The outer housing of a bench imaging cabinet drops over its finished inner box, and two people lift all 35 kg by two hand pockets, closed pans welded in behind 100 x 40 mm openings in its sides, at 172 N each. With x from the centre, y back from the doorway's face and z up from the bench, it meets a base 380 wide at z = 20 with M4 screws at x = ±180, y = 50 and 315; a door from y = -30 to -2, up to z = 460, with 2 mm gaps behind and above it; a lid at z = 700 that slides back on 6 mm studs at x = ±180, y = 22; and a rear panel at y = 380 with six M4 screws at x = ±163. The inner box is 374 wide as far as y = 9 and within x = ±171.5 behind that, electronics above z = 590, partly at 230 V, draw air through both sides, and 300 are built a year. The door's two hinge links, 14 mm high, cross the left side's front edge at z = 122 and 382 and reach back to y = 6. A 22 mm power switch sits in the right side at y = 23, z = 603, and an M4 earth stud in the left rear return at x = -163, z = 627.

The housing must pass over a box that is widest at its front, and let in air but no fingers. It is laser-cut, bent and powder-coated DC01 steel. At 1.2 mm it weighs about 0.67 m² x 9.4 kg/m² = 6.3 kg.

One sheet forms the upper front, the sides and two rear returns. The returns are 38 mm wide and seat the rear panel's screws.

Flanges 17 mm wide run along the top and bottom of each side. They end at x = 173, which clears the inner box by 1.5 mm, and start at y = 12, behind its wide front. The lower ones take the base screws. The upper ones have slots open to the front, so the lid slides off forward.

A 1.2 mm sheet holds under two turns of an M4 thread, so the screw holes are 5.4 mm, for pressed-in nuts. Each side has 162 vents, all 3 mm high and above z = 605, with about 2,800 mm² of opening.

CAD program (FreeCAD, mm):

```python
"""Shell."""

import FreeCAD as App
import Part
from FreeCAD import Vector

T = 1.2
M4_CLINCH = 5.4
X, FRONT, BACK, CORNER = 190, -30, 380, 15
MIDDLE = (FRONT + BACK) / 2
FOOT_H = 12
BASE_T = 8
DECK = FOOT_H + BASE_T
BROW = 462
TOP = 700
FLANGE, FLANGE_Y, RETURN_X = 17, (12, 353), 152
SHELL_SCREWS = [(s * (X - 10), y) for s in (-1, 1) for y in (50, 315)]
LID_STUDS, LID_SHOULDER = [(s * (X - 10), FLANGE_Y[0] + 10) for s in (-1, 1)], 6  # the lid slides back into slots on these
VENT_Z, VENT_PITCH, VENT_ROW, VENT_D, VENT_SLOT = 643, 11.5, 8, 3, 10
VENT_HALVES = (7, 7, 8, 8, 8, 8, 8, 8, 7, 7)
POCKET_Z = 475
POCKET_L = 100
POCKET_W = 40
POCKET_R = 8
BUTTON, BUTTON_D = (X, 23, 603), 22
REAR_SCREWS = [(s * (RETURN_X + 11), z) for s in (-1, 1) for z in (DECK + 30, (DECK + TOP) / 2, TOP - 30)]
BAY_Z = 642
SHELL_EARTH = (REAR_SCREWS[0][0], BACK, BAY_Z - 15)
GAP = 2
PIVOT = (-X, -GAP / 2)
HINGE_Z = (122, 382)
LINK_W = 14
LINK_DEPTH = 7
MORTISE_PLAY = 1
UP = Vector(0, 0, 1)
LEFT = Vector(-1, 0, 0)
RIGHT = Vector(1, 0, 0)
FORE = Vector(0, -1, 0)
AFT = Vector(0, 1, 0)


def span(half, middle=0):
    return middle - half, middle + half


def block(x, y, z):
    return Part.makeBox(x[1] - x[0], y[1] - y[0], z[1] - z[0], Vector(x[0], y[0], z[0]))


def rounded(x, y, z, r, way):
    """A block with its edges along way rounded."""
    b = block(x, y, z)
    return b.makeFillet(r, [e for e in b.Edges if abs(e.tangentAt(e.FirstParameter).dot(way)) > 0.9])


def rods(d, length, points, way=UP):
    return [Part.makeCylinder(d / 2, length, Vector(*p), way) for p in points]


def slot(centre, length, d, along, depth):
    """A slot cutter; length is between the centres of its ends."""
    a = along * (length / 2)
    tip = along * (length / 2 + d / 2)
    side = depth.cross(along).normalize() * (d / 2)
    p1, p2 = centre - a - side, centre + a - side
    p3, p4 = centre + a + side, centre - a + side
    wire = Part.Wire([
        Part.LineSegment(p1, p2).toShape(),
        Part.Arc(p2, centre + tip, p3).toShape(),
        Part.LineSegment(p3, p4).toShape(),
        Part.Arc(p4, centre - tip, p1).toShape(),
    ])
    return Part.Face(wire).extrude(depth)


def folded(x, y, z, way, r=T):
    """A tube of sheet along way; r is the inner radius of its bends."""
    inner = [s if w else (s[0] + T, s[1] - T) for s, w in zip((x, y, z), (way.x, way.y, way.z))]
    return rounded(x, y, z, r + T, way).cut(rounded(*inner, r, way))


def vent_field():
    cutters = []
    for row, half in enumerate(VENT_HALVES):
        z = VENT_Z + (row - (len(VENT_HALVES) - 1) / 2) * VENT_ROW
        for i in range(-half, half + 1):
            centre = Vector(-X, MIDDLE + i * VENT_PITCH, z)
            if (i + row) % 2:
                cutters.append(slot(centre, VENT_SLOT - VENT_D, VENT_D, AFT, RIGHT * (2 * X)))
            else:
                cutters += rods(VENT_D, 2 * X, [centre], RIGHT)
    return cutters


def link_notches():
    return [
        block(span(2 * T, -X), span(LINK_DEPTH + 0.5, PIVOT[1]), span(LINK_W / 2 + MORTISE_PLAY, z))
        for z in HINGE_Z
    ]


wall = folded(span(X), (FRONT, BACK), (DECK, TOP), UP, r=CORNER - T)
wall = wall.cut(block(span(RETURN_X), (MIDDLE, BACK), (DECK, TOP)))
wall = wall.cut(block(span(X), (FRONT, 0), (DECK, BROW)))
wall = wall.cut(link_notches())
for z in (DECK, TOP):  # bend reliefs at the flanges' ends
    wall = wall.cut(block(span(X), (FLANGE_Y[0] - T, FLANGE_Y[1] + T), span(3 * T, z)))

flanges = folded(span(X), FLANGE_Y, (DECK, TOP), AFT)
flanges = flanges.cut(block(span(X - FLANGE), FLANGE_Y, (DECK, TOP)))
shell = wall.fuse(flanges).removeSplitter()

cutters = vent_field()
cutters.append(rounded(span(X), span(POCKET_L / 2, MIDDLE), span(POCKET_W / 2, POCKET_Z), POCKET_R, RIGHT))
cutters += rods(BUTTON_D + 0.3, T, [BUTTON], LEFT)
cutters += rods(M4_CLINCH, T, [(*q, DECK) for q in SHELL_SCREWS])
cutters += [slot(Vector(x, y - 6, TOP - T), 14, LID_SHOULDER + 0.6, AFT, UP * T) for x, y in LID_STUDS]
cutters += rods(M4_CLINCH, T, [(x, BACK, z) for x, z in REAR_SCREWS], FORE)
cutters += rods(4, T, [SHELL_EARTH], FORE)

result = shell.cut(cutters)
Part.show(result)
```
